- The conducting cage of a small induction motor's rotor, 3,400 rpm.
- Rotor core: stamped stack 45 mm long, 45.4 mm across when finished. It has 18 closed slots of 22 mm² each, twisted 15° from end to end; the cage must fill them and join them at both ends.
- Shaft: 16 mm across below the core, less above.
- End turns: inside radius 25 mm, round both ends of the rotor.
- Bearing bosses: 12 mm above the core's upper face, 18 mm below its lower face.
- Neighbouring bars carry currents 20° apart in phase.
- Made in one with the core; 6,000 a year.

Closed, twisted slots can't take loose bars, so the cage is die-cast through the stack and both rings form in the same shot. A380 conducts less well than pure aluminium, and the 22 mm² bars are sized for it.

The rings collect current from many bars. With 18 bars and two poles a ring carries 1 / (2 sin 10°) = 2.9 times the current of one bar, so it needs about 63 mm² for the same density. Mine run from 10 to 22.4 mm radius and are 7 mm high. That gives about 82 mm² after 5° of draft on both sides, so the rings run cooler than the bars.

They stay 2 mm clear of the shaft's collar and 2.6 mm inside the end turns, and leave 5 mm to the upper boss.

The part in FreeCAD (millimetres):

```python
"""Rotor cage."""

import math

import FreeCAD as App
import Part
from FreeCAD import Vector

STACK_H = 45
BARS, BAR_CENTRES, ROTOR_TOOTH_W, SKEW = 18, (16.4, 20.2), 3, 15
RING_R, RING_H = (10, 22.4), 7  # bars and rings are sized for A380: 97 W at 3400 rpm


def lean(length, angle):
    return length * math.tan(math.radians(angle))


def slot_radius(x, count, tooth):
    """The radius of the circle at x that touches both flanks of a slot between parallel teeth."""
    return x * math.sin(math.radians(180 / count)) - tooth / 2


def pear(inner, outer, count, tooth):
    """The room between two parallel teeth, closed by arcs about x = inner and x = outer."""
    half = 180 / count

    def point(x, angle):
        r, a = slot_radius(x, count, tooth), math.radians(angle)
        return Vector(x + r * math.cos(a), r * math.sin(a), 0)

    wide = [point(outer, a) for a in (-90 - half, 0, 90 + half)]
    narrow = [point(inner, a) for a in (90 + half, 180, 270 - half)]
    return Part.Wire([
        Part.Arc(*wide).toShape(),
        Part.LineSegment(wide[2], narrow[0]).toShape(),
        Part.Arc(*narrow).toShape(),
        Part.LineSegment(narrow[2], wide[0]).toShape(),
    ])


def rotor_bars():
    spine = Part.Wire(Part.LineSegment(Vector(0, 0, 0), Vector(0, 0, STACK_H)).toShape())
    helix = Part.Wire(Part.makeHelix(360 / SKEW * STACK_H, STACK_H, 1).Edges)
    sweep = Part.BRepOffsetAPI.MakePipeShell(spine)
    sweep.setAuxiliarySpine(helix, True, 0)
    sweep.add(pear(*BAR_CENTRES, BARS, ROTOR_TOOTH_W))
    sweep.build()
    sweep.makeSolid()
    bar = sweep.shape()
    return [bar.rotated(Vector(0, 0, 0), Vector(0, 0, 1), 360 / BARS * k) for k in range(BARS)]


def end_rings():
    (inner, outer), draft = RING_R, lean(RING_H, 5)
    ring = Part.makeCone(outer, outer - draft, RING_H).cut(Part.makeCone(inner, inner + draft, RING_H))
    ring = ring.makeFillet(1, [e for e in ring.Edges if e.BoundBox.ZMin > RING_H - 0.1])
    return [
        ring.translated(Vector(0, 0, STACK_H)),
        ring.rotated(Vector(0, 0, 0), Vector(1, 0, 0), 180),
    ]


top, bottom = end_rings()
cage = top.multiFuse([bottom] + rotor_bars()).removeSplitter()

result = cage
Part.show(result)
```
